Last gear of the drive that tilts a robot's water nozzle through 40 degrees. It runs greased in a closed case. Ten a year.

- Mates with a 40-tooth spur pinion, module 1.5, 20 degrees, 14 mm wide, on 72 mm centres.
- Shaft: 16 mm, with a 5 mm key, 22 mm long, standing 2 mm proud.
- It runs against a bush flange on one side, and the pinion's 14 mm of teeth start level with that flange's face; a circlip sits 24 mm from that flange.
- The case leaves a radius of 45 mm and 28 mm of length from the flange.
- Torque: 40 N m rated, 50 N m peak, in both directions, at 8 degrees a second.

Centres of 72 mm and a 40-tooth pinion leave 56 teeth: 1.5 × (40 + 56) / 2 = 72. The tips reach 43.5 mm, 1.5 mm inside the case.

At 50 N m the tooth force is 50 / 0.042 = 1,190 N. Over a 14 mm face that is roughly 135 MPa of root bending. The same few teeth carry the load on every move, so I use 42CrMo4, hobbed, hardened and ground.

The key decides the length. It carries 50 / 0.008 = 6.3 kN on 17 mm of straight flank, 2 mm high: 184 MPa. A hub 28 mm across therefore runs on to 24 mm, where the circlip holds it. The keyway has 0.5 mm corner radii and the hub a 1 mm root fillet, since sharp corners invite cracks in hardening.

Six 18 mm holes lighten the web and leave a 6 mm rim under the teeth.

CAD program (CadQuery, mm):

```python
"""Tilt gear."""

import math
import cadquery as cq

LEAD = 0.5  # lead-in chamfer
KEYWAY = {5: (3, 2.3), 6: (3.5, 2.8)}  # DIN 6885: depth in the shaft and in the hub
KEYWAY_R, HUB_ROOT_R = 0.5, 1  # inside corners of the hardened gears
MODULE, BACKLASH = 1.5, 0.1
TILT_END_D = 16
TILT_GEAR_TEETH = 56
TILT_GEAR_W = 14
TILT_GEAR_L = 24
TILT_HUB_D = 28
TILT_GEAR_HOLE_D = 18
TILT_GEAR_HOLE_R = 25


def polar(radius, angle):
    return (radius * math.cos(math.radians(angle)), radius * math.sin(math.radians(angle)))


def spur(teeth):
    """20 degree involute teeth, the first on +x."""
    pitch, pressure = MODULE * teeth / 2, math.radians(20)
    base, tip, root = pitch * math.cos(pressure), pitch + MODULE, pitch - 1.25 * MODULE
    involute = lambda a: math.tan(a) - a
    half = lambda r: math.degrees((math.pi * MODULE - BACKLASH) / (4 * pitch) + involute(pressure) - involute(math.acos(min(base / r, 1))))
    radii = [root + (tip - root) * k / 5 for k in range(6)]
    wheel = cq.Workplane("XY").moveTo(*polar(root, -half(root)))
    for k in range(teeth):
        a = 360 * k / teeth
        wheel = (
            wheel.spline([polar(r, a - half(r)) for r in radii[1:]], includeCurrent=True)
            .threePointArc(polar(tip, a), polar(tip, a + half(tip)))
            .spline([polar(r, a + half(r)) for r in radii[-2::-1]], includeCurrent=True)
            .threePointArc(polar(root, a + 180 / teeth), polar(root, a + 360 / teeth - half(root)))
        )
    return wheel.close()


def gear(teeth, bore, key, width, hub_d, length):
    """Teeth from 0 to width on a keyed bore, with a hub from 0 to length."""
    reach, r = bore / 2 + KEYWAY[key][1], hub_d / 2 + 0.1
    keyway = cq.Sketch().rect(reach, key).vertices().fillet(KEYWAY_R)
    return (
        spur(teeth)
        .extrude(width)
        .union(cq.Workplane("XY").circle(hub_d / 2).extrude(length))
        .edges(cq.selectors.BoxSelector((-r, -r, width - 0.1), (r, r, width + 0.1), boundingbox=True))
        .fillet(HUB_ROOT_R)
        .cut(cq.Workplane("XY").circle(bore / 2).extrude(length))
        .faces("<Z")
        .edges("%CIRCLE")
        .edges(cq.selectors.RadiusNthSelector(0))
        .chamfer(LEAD)
        .cut(cq.Workplane("XY").center(reach / 2, 0).placeSketch(keyway).extrude(length))
    )


holes = (
    cq.Workplane("XY")
    .polarArray(TILT_GEAR_HOLE_R, 30, 360, 6)
    .circle(TILT_GEAR_HOLE_D / 2)
    .extrude(TILT_GEAR_W)
)

result = gear(TILT_GEAR_TEETH, TILT_END_D, 5, TILT_GEAR_W, TILT_HUB_D, TILT_GEAR_L).cut(holes)
```
